The camera head is turned by a servo that hangs under the robot's deck. I need the bracket that holds it.

Datum is the servo shaft's axis and the deck's underside. The deck is 3 mm sheet with two 4.5 mm holes, 26.5 mm either side of the axis, for M4 × 12 screws from above. The servo points up. It has a 10 mm boss 2 mm high, a 6 mm shaft 20 mm long, and M3 threads 10.5 mm either side of the shaft on the same line as the deck holes.

On the shaft sits a pinion 34 mm across, with its teeth 10 to 16 mm below the deck and its hub ending 2 mm below it. It meshes with a gear 50 mm across, 40 mm away at right angles to the line of holes. The servo peaks at 0.7 N·m. Five a year; the pinion must stay reachable.

A small bridge does it: a floor for the servo and two legs up to the deck, with the pinion between them. Five a year in 6061-T6 can simply be milled from a block and faced to height, which also keeps the shaft square to the deck.

The height is 22 mm, so the 20 mm shaft ends 2 mm below the deck, level with the pinion's hub. The floor is 4 mm thick and leaves 2 mm under the teeth. The legs stand 42 mm apart, 4 mm clear of the 34 mm pinion on each side. Both long sides are open, for the mesh and for a key to the pinion's set screw.

The width is 28 mm. The big gear reaches to 15 mm from the axis and the bracket ends at 14 mm. Tooth force is only 0.7 / 0.016 = 44 N, so the 11 mm legs are sized by their M4 threads, 10 mm deep. The servo's M3 screws are countersunk under the pinion.

The part in CadQuery (millimetres):

```python
"""Servo mount. A bridge under the deck, about the pan servo's shaft. Z up, the deck's underside at Z = 290; the line of holes runs along Y."""

import cadquery as cq

PITCH = {3: 0.5, 4: 0.7, 5: 0.8, 6: 1, 8: 1.25}  # ISO coarse threads
CLEAR = {3: 3.4, 4: 4.5, 5: 5.5, 6: 6.6, 8: 9}  # ISO 273 medium
SINK = 2.24  # ISO 10642 head over thread diameter
DECK_Z = 290
SERVO_BOLT = 10.5
SERVO_HOLE = 10
MOUNT = (28, 64, 42, 4)  # width, length, gap between the legs, floor
MOUNT_Z = 268
MOUNT_BOLT_Y = 26.5

SERVO_BOLTS = [(0, SERVO_BOLT), (0, -SERVO_BOLT)]
UP = (True, True, False)


def tapped(m, depth):
    """A blind tapped hole down from the origin, with the drilled room under its thread."""
    core = m - PITCH[m]
    floor = -depth - 2.5 * PITCH[m]
    return (
        cq.Workplane("XZ")
        .polyline([(0, 0), (m / 2, 0), (m / 2, -depth), (core / 2, -depth), (core / 2, floor), (0, floor - 0.3 * core)])
        .close()
        .revolve(360, (0, 0), (0, 1))
    )


MOUNT_THREAD = 10
MOUNT_SCREWS = [(0, j * MOUNT_BOLT_Y) for j in (-1, 1)]

wide, length, gap, floor = MOUNT
mount = (
    cq.Workplane("XY", origin=(0, 0, MOUNT_Z))
    .box(wide, length, DECK_Z - MOUNT_Z, centered=UP)
    .edges("|Z")
    .fillet(3)
    .cut(cq.Workplane("XY", origin=(0, 0, MOUNT_Z + floor)).box(wide, gap, DECK_Z - MOUNT_Z, centered=UP))
    .copyWorkplane(cq.Workplane("XY", origin=(0, 0, MOUNT_Z + floor)))
    .pushPoints([(0, 0)])
    .hole(SERVO_HOLE)
    .pushPoints(SERVO_BOLTS)
    .cskHole(CLEAR[3], SINK * 3, 90)
)
for x, y in MOUNT_SCREWS:
    mount = mount.cut(tapped(4, MOUNT_THREAD).translate((x, y, DECK_Z)))

result = mount
```
